A drone's propeller sits on a motor bell, and this shaft holds that bell in its bearings. Heights in mm from the motor's foot.

- Bearings: two 6002, bore 15, inner rings 20.4 across, at 8 to 17 and 27 to 36, with a spacer between the inner rings. A washer and an M5 × 12 screw close the stack from below.
- Bearing housing: ends at 36 and is 44 across. Winding heads begin at radius 35.5 and reach 37.
- Bell: its inner face lies at 44.5 and it is 3.5 thick. A 4.5 thick propeller plate lies on top. Both have a 12 mm centre hole.
- Screws from above on a 15.5 mm radius: four M4 at 45° for the propeller, two M3 at 0 and 180° for the bell.

Lift reaches 260 N and speed 4,300 rpm. Drive torque passes from bell to propeller. 600 a year.

Lift pulls the shaft up through the bearings, and the propeller must run true. I turn it in one piece from 42CrMo4, so flange and journal stay square, and grind the journal.

The journal is 15.01 mm, a light press in the inner rings. It ends at 8.2, which is 0.2 mm short of the lower bearing's face, so the washer clamps the rings and not the shaft. A 20 mm shoulder at 36 bears on the upper inner ring alone, as that ring is 20.4 mm across. A grinding wheel can't make a sharp corner between journal and shoulder: it leaves a radius, and the ring's own corner may be as small as 0.3 mm, so the ring could sit on that radius and not on the shoulder. The wheel therefore runs out in a relief groove against the shoulder, 2 mm wide and 0.2 mm deep. The groove's own corner has a 0.4 mm radius, which reaches only 0.2 mm outside the journal and so clears the ring. The upper ring still grips the journal over 7 of its 9 mm. In the end is an M5 thread; 260 N on it is only about 18 MPa.

The flange is 40 mm across and 4.5 mm thick, from 40 to 44.5, which leaves 4 mm over the housing. It holds all six threads. An 11.96 mm pilot rises 7.5 mm and centres both bell and propeller plate. The steel is nickel-plated against rust, with the fits masked.

The part in build123d (millimetres):

```python
"""Rotor shaft."""

import math
from collections import namedtuple
from build123d import *

LEAD_IN = 0.5  # chamfer at the free ends of journal and pilot
PITCH = {3: 0.5, 4: 0.7, 5: 0.8, 6: 1}  # ISO 261 coarse threads
CLEARANCE = {3: 3.4, 4: 4.5, 5: 5.5, 6: 6.6}  # ISO 273 medium holes
REAM_STOCK, REAM_ROOM = 0.2, 0.6  # the drill is this much smaller than the reamer, and goes this much deeper
BEARING_W = 9
BEARING_Z = (8, 27)
JOURNAL_D = 15.01
HUB_TOP = BEARING_Z[1] + BEARING_W
BELL_TOP = 48
BELL_T = 3.5
BELL_CEILING = BELL_TOP - BELL_T
SHAFT_FLANGE_D, SHAFT_FLANGE_T, SHAFT_SHOULDER_D, PILOT_D, PILOT_H, SHAFT_END_GAP = 40, 4.5, 20, 12, 7.5, 0.2
RELIEF_W, RELIEF_DEPTH, RELIEF_RAMP, RELIEF_R = 2, 0.2, 0.75, 0.4  # groove against the shoulder, where the grinding wheel runs out
SHAFT_SCREW_DEPTH = 12
PILOT_PLAY = 0.04
PROP_SCREW_R = 15.5
LOW = (Align.CENTER, Align.CENTER, Align.MIN)
UP, DOWN = (0, 0, 1), (0, 0, -1)
SIDES = (1, -1)


def sin(degrees):
    return math.sin(math.radians(degrees))


def cos(degrees):
    return math.cos(math.radians(degrees))


def polar(radius, angle, across=0):
    return radius * cos(angle) - across * sin(angle), radius * sin(angle) + across * cos(angle)


def aim(point, way):
    """A place at point whose z axis looks along way."""
    return Plane(origin=point, z_dir=way).location


def turn(*profile):
    """Revolves a profile of (radius, z) points about z."""
    with BuildSketch(Plane.XZ) as section:
        Polygon(*profile, align=None)
    revolve(section.sketch, Axis.Z)


Drilled = namedtuple("Drilled", "at way d depth kind blind", defaults=("drill", False))


def drill(holes):
    for d, depth, kind, blind in dict.fromkeys(hole[2:] for hole in holes):
        with Locations(*[aim(hole.at, hole.way) for hole in holes if hole[2:] == (d, depth, kind, blind)]):
            Cylinder((CLEARANCE[d] if kind == "sink" else d) / 2, depth, align=LOW, mode=Mode.SUBTRACT)
            if kind == "sink":
                Cone(1.12 * d, d / 2, 0.62 * d, align=LOW, mode=Mode.SUBTRACT)
            if kind == "tap" and blind:
                Cylinder((d - PITCH[d]) / 2, depth + 2 * PITCH[d], align=LOW, mode=Mode.SUBTRACT)
            if kind == "ream" and blind:
                Cylinder(round(d - REAM_STOCK, 1) / 2, depth + REAM_ROOM, align=LOW, mode=Mode.SUBTRACT)


PROP_SCREWS = [polar(PROP_SCREW_R, angle) for angle in range(45, 360, 90)]
BELL_SCREWS = [(side * PROP_SCREW_R, 0) for side in SIDES]  # hold the bell on the shaft when the propeller is off
SHAFT_HOLES = [Drilled((x, y, BELL_CEILING), DOWN, d, SHAFT_FLANGE_T, "tap") for d, points in ((4, PROP_SCREWS), (3, BELL_SCREWS)) for x, y in points]
SHAFT_END = BEARING_Z[0] + SHAFT_END_GAP
SHAFT_END_HOLE = Drilled((0, 0, SHAFT_END), UP, 5, SHAFT_SCREW_DEPTH, "tap", True)

journal, shoulder, pilot = JOURNAL_D / 2, SHAFT_SHOULDER_D / 2, (PILOT_D - PILOT_PLAY) / 2
under, top = BELL_CEILING - SHAFT_FLANGE_T, BELL_CEILING + PILOT_H
relief = journal - RELIEF_DEPTH
with BuildPart() as shaft:
    turn((0, SHAFT_END), (journal - LEAD_IN, SHAFT_END), (journal, SHAFT_END + LEAD_IN), (journal, HUB_TOP - RELIEF_W),
         (relief, HUB_TOP - RELIEF_W + RELIEF_RAMP), (relief, HUB_TOP), (shoulder, HUB_TOP), (shoulder, under), (SHAFT_FLANGE_D / 2, under),
         (SHAFT_FLANGE_D / 2, BELL_CEILING), (pilot, BELL_CEILING), (pilot, top - LEAD_IN), (pilot - LEAD_IN, top), (0, top))
    fillet([edge for edge in shaft.edges().filter_by(GeomType.CIRCLE) if abs(edge.radius - relief) < 0.01], RELIEF_R)
    drill([*SHAFT_HOLES, SHAFT_END_HOLE])

result = shaft.part
```
